Middle plate of a removable 96-well washing head: it collects waste, carries the emptying tubes and docks the head. 500 a year; buffer, dilute bleach and acid.

Datum: probe grid's middle, plate's underside. A 6 mm lid, 168 x 172 mm, y -81 to 91, closes the top at z 15. Tubes, 1.1 mm thick and 50 long, stand on a 12 x 8 grid of 9 mm pitch, shifted 1.6 in +y, tips at z -38. One 28.8 mL fill must not run back down them.

At the rear face, z 7: two 8 mm pins at x ±43 enter 50 mm; waste leaves at x 57 (7 mm bore); liquid enters at x -57 (6 mm) and goes down at y 33 into a dispense plate below; a 6 x 3 magnet sits at x 75.

M3 threads: underside (-66 and 34, ±45); top (±70, 79) and (±62, -69), for the lid; front face x ±61, z 12 and x ±51, z 7. Ten more M3 screws pass up into the lid's threads at (±24, ±45), (±78, ±45) and (±78, 0). Two 3 mm dowels at (0, ±45) stand 5 mm up from the dispense plate. Lever pivot: M6 at (8, 65).

PET resists these liquids and holds milled sizes, so the plate is milled and drilled from sheet, 15 mm thick.

A pocket 7 mm deep forms the waste chamber and leaves an 8 mm floor to hold the tubes upright. With tips at z -38 their upper ends stand at z 12, 4 mm above that floor. The chamber's 7,560 mm2 then hold 30 mL before anything runs back. The tube holes are 1.15 mm; the 0.05 mm of play draws in epoxy, as a press fit could craze the plastic.

The waste bore breaks through the floor of a small bay in the chamber's corner, so it drains from the bottom. A groove 1.6 mm deep squeezes a 2 mm seal cord by 20 per cent under the lid.

One pin hole is round to 8.05 mm. The other is bored again 0.4 mm to the side, so small errors in pin distance can't bind. Ten lid screws enter from below, in counterbores.

CAD program (FreeCAD, mm):

```python
"""Aspirate plate."""

import math
import FreeCAD as App
import Part
from FreeCAD import Vector

GLUE_LINE = 0.1
WELL_PITCH, WELL_COLUMNS, WELL_ROWS = 9, 12, 8  # ANSI/SLAS 4, 96 wells
MANIFOLD_D = 37
HEAD_W = 168
HEAD_FRONT = -81
HEAD_REAR = 91
HEAD_R = 2.5
ASPIRATE_T = 15
CHAMBER, CHAMBER_DEEP, CHAMBER_BAY = (105, 71), 7, (61, 22)
FEED_Y = 33
SEAL_PATH = (129, 80)
SEAL_R = 6
SEAL_GROOVE = (2.7, 1.6)
PROBE_SHIFT = 1.6
PROBE_PLAY = 0.05
PROBE_LEAD = 0.3
ASPIRATE_PROBE = (1.1, 0.25, 50)
PORT_X, PORT_Z, DISPENSE_PORT, ASPIRATE_PORT = 57, 7, 6, 7
DOCK_PIN_X = 43
DOCK_PIN = (8, 90)
DOCK_SEAT = 3
DOCK_PLAY = 0.05
DOCK_SLOT = 0.4
MAGNET_X = 75
SENSOR_D = 6
STACK_SCREWS, STACK_SINK = [(x, y) for x in (-78, -24, 24, 78) for y in (-45, 45)] + [(-78, 0), (78, 0)], 4.5
DISPENSE_SCREWS, STACK_DOWELS = [(x, y) for x in (-66, 34) for y in (-45, 45)], ((0, -45), (0, 45))
LID_REAR_SCREWS, LID_FRONT_SCREWS = ((-70, 79), (70, 79)), ((-62, -69), (62, -69))
GUARD_SCREWS = ((-61, 12), (61, 12), (-51, 7), (51, 7))
PIVOT_AT = (8, 65)
G_EIGHTH = 9.728
G_PITCH = 0.907
G_CORE = 8.8
PITCH = {3: 0.5, 4: 0.7, 5: 0.8, 6: 1, G_EIGHTH: G_PITCH}
CORE = {3: 2.5, 4: 3.3, 5: 4.2, 6: 5, G_EIGHTH: G_CORE}
CLEAR = {3: 3.4, 4: 4.5, 5: 5.5}
CAP_SINK = 6
DRILL_POINT, LEAD_IN = 140, 0.4
UP = App.Rotation(Vector(1, 0, 0), 0)
DOWN = App.Rotation(Vector(1, 0, 0), 180)
FORE = App.Rotation(Vector(1, 0, 0), 90)
AFT = App.Rotation(Vector(1, 0, 0), -90)


def row(count, pitch, middle=0):
    return [middle + (k - (count - 1) / 2) * pitch for k in range(count)]


def level(points, z):
    return [(x, y, z) for x, y in points]


DOCK_PIN_OUT = DOCK_PIN[1] - DOCK_SEAT - MANIFOLD_D
WELLS = [(x, y) for y in row(WELL_ROWS, WELL_PITCH) for x in row(WELL_COLUMNS, WELL_PITCH)]
ASPIRATE_PROBES = [(x, y + PROBE_SHIFT) for x, y in WELLS]


def fillet_upright(solid, r):
    """A solid with all its edges along z rounded."""
    edges = [e for e in solid.Edges if e.BoundBox.XLength < 0.01 and e.BoundBox.YLength < 0.01]
    return solid.makeFillet(r, edges)


def rounded(w, h, r, span, middle=(0, 0)):
    """A block with rounded corners, from span[0] to span[1] in z."""
    corner = Vector(middle[0] - w / 2, middle[1] - h / 2, span[0])
    return fillet_upright(Part.makeBox(w, h, span[1] - span[0], corner), r)


def turned(profile):
    """A solid of revolution about z, from (radius, z)."""
    points = [Vector(r, 0, z) for r, z in profile]
    face = Part.Face(Part.makePolygon(points + points[:1]))
    return face.revolve(Vector(0, 0, 0), Vector(0, 0, 1), 360)


def hole(mouths, way, blind, profile):
    """The cutters for a set of like holes, one at each mouth."""
    end_r, end_z = profile[-1]
    point = end_r / math.tan(math.radians(DRILL_POINT / 2)) if blind else 0
    cutter = turned([(0, 0), *profile, (0, end_z - point)])
    return [cutter.transformed(App.Placement(Vector(*p), way).toMatrix()) for p in mouths]


def drilled(mouths, d, depth, way=UP, blind=False):
    return hole(mouths, way, blind, [(d / 2, 0), (d / 2, -depth)])


def tapped(mouths, d, depth, way=UP, blind=True):
    """A blind thread is drilled three pitches deeper."""
    below = [(CORE[d] / 2, -depth), (CORE[d] / 2, -depth - 3 * PITCH[d])] if blind else []
    return hole(mouths, way, blind, [(d / 2, 0), (d / 2, -depth), *below])


def reamed(mouths, d, depth, way=UP, blind=True):
    """With a lead-in; a blind one is drilled 1 deeper."""
    below = [(d / 2 - 0.1, -depth), (d / 2 - 0.1, -depth - 1)] if blind else []
    return hole(mouths, way, blind, [(d / 2 + LEAD_IN, 0), (d / 2, -LEAD_IN), (d / 2, -depth), *below])


def counterbored(mouths, d, depth, way=UP):
    return hole(mouths, way, False, [(d / 2, 0), (d / 2, -depth)])


def bored(mouths, d, depth, way=UP):
    """With the boring head, which keeps its own axis beside a hole that is there."""
    return hole(mouths, way, False, [(d / 2, 0), (d / 2, -depth)])


def spotted(mouths, d, way=UP):
    """A lead-in for a fine hole."""
    return hole(mouths, way, False, [(d / 2, 0), (0.1, 0.1 - d / 2)])


def seal_groove():
    w = SEAL_GROOVE[0]
    span = ASPIRATE_T - SEAL_GROOVE[1], ASPIRATE_T
    outer = rounded(SEAL_PATH[0] + w, SEAL_PATH[1] + w, SEAL_R + w / 2, span)
    inner = rounded(SEAL_PATH[0] - w, SEAL_PATH[1] - w, SEAL_R - w / 2, span)
    return outer.cut(inner)


floor, (bay_x, bay_y), rear = ASPIRATE_T - CHAMBER_DEEP, CHAMBER_BAY, CHAMBER[1] / 2
dock = DOCK_PIN[0] + DOCK_PLAY, DOCK_PIN_OUT + 0.5, AFT

plate = rounded(HEAD_W, HEAD_REAR - HEAD_FRONT, HEAD_R, (0, ASPIRATE_T), (0, (HEAD_REAR + HEAD_FRONT) / 2))

corners = [(-CHAMBER[0] / 2, -rear), (CHAMBER[0] / 2, -rear), (CHAMBER[0] / 2, bay_y), (bay_x, bay_y), (bay_x, rear), (-CHAMBER[0] / 2, rear)]
outline = Part.makePolygon([Vector(*p) for p in level(corners + corners[:1], floor)])
chamber = Part.Face(outline).extrude(Vector(0, 0, CHAMBER_DEEP))
plate = plate.cut(fillet_upright(chamber, 3.2))
plate = plate.cut(seal_groove())

plate = plate.cut(drilled([(PORT_X, HEAD_REAR, PORT_Z)], ASPIRATE_PORT, HEAD_REAR - bay_y - 3, AFT, blind=True))  # breaks through the floor of the chamber's bay
plate = plate.cut(drilled([(-PORT_X, HEAD_REAR, PORT_Z)], DISPENSE_PORT, HEAD_REAR - FEED_Y + 3, AFT, blind=True))
plate = plate.cut(drilled([(-PORT_X, FEED_Y, 0)], DISPENSE_PORT - 1, PORT_Z, DOWN, blind=True))  # down to the dispense plate's header
plate = plate.cut(reamed([(x, HEAD_REAR, PORT_Z) for x in (-DOCK_PIN_X, DOCK_PIN_X - DOCK_SLOT / 2)], *dock))
plate = plate.cut(bored([(DOCK_PIN_X + DOCK_SLOT / 2, HEAD_REAR, PORT_Z)], *dock))  # makes the second hole a slot, so that the pins can't bind
plate = plate.cut(counterbored([(MAGNET_X, HEAD_REAR, PORT_Z)], SENSOR_D + GLUE_LINE, 3.2, AFT))
plate = plate.cut(drilled(level(STACK_SCREWS, ASPIRATE_T), CLEAR[3], ASPIRATE_T))
plate = plate.cut(counterbored(level(STACK_SCREWS, 0), CAP_SINK, STACK_SINK, DOWN))
plate = plate.cut(tapped(level(DISPENSE_SCREWS, 0), 3, 11, DOWN))
plate = plate.cut(tapped(level(LID_REAR_SCREWS + LID_FRONT_SCREWS, ASPIRATE_T), 3, 8))
plate = plate.cut(tapped([(*PIVOT_AT, ASPIRATE_T)], 6, ASPIRATE_T, blind=False))
plate = plate.cut(tapped([(x, HEAD_FRONT, z) for x, z in GUARD_SCREWS], 3, 7, FORE))
plate = plate.cut(reamed(level(STACK_DOWELS, 0), 3, 6, DOWN))
plate = plate.cut(spotted(level(ASPIRATE_PROBES, 0), ASPIRATE_PROBE[0] + 2 * PROBE_LEAD, DOWN))
plate = plate.cut(drilled(level(ASPIRATE_PROBES, 0), round(ASPIRATE_PROBE[0] + PROBE_PLAY, 2), floor, DOWN))  # the tubes go through, and stand up in the chamber

result = plate.removeSplitter()
Part.show(result)
```
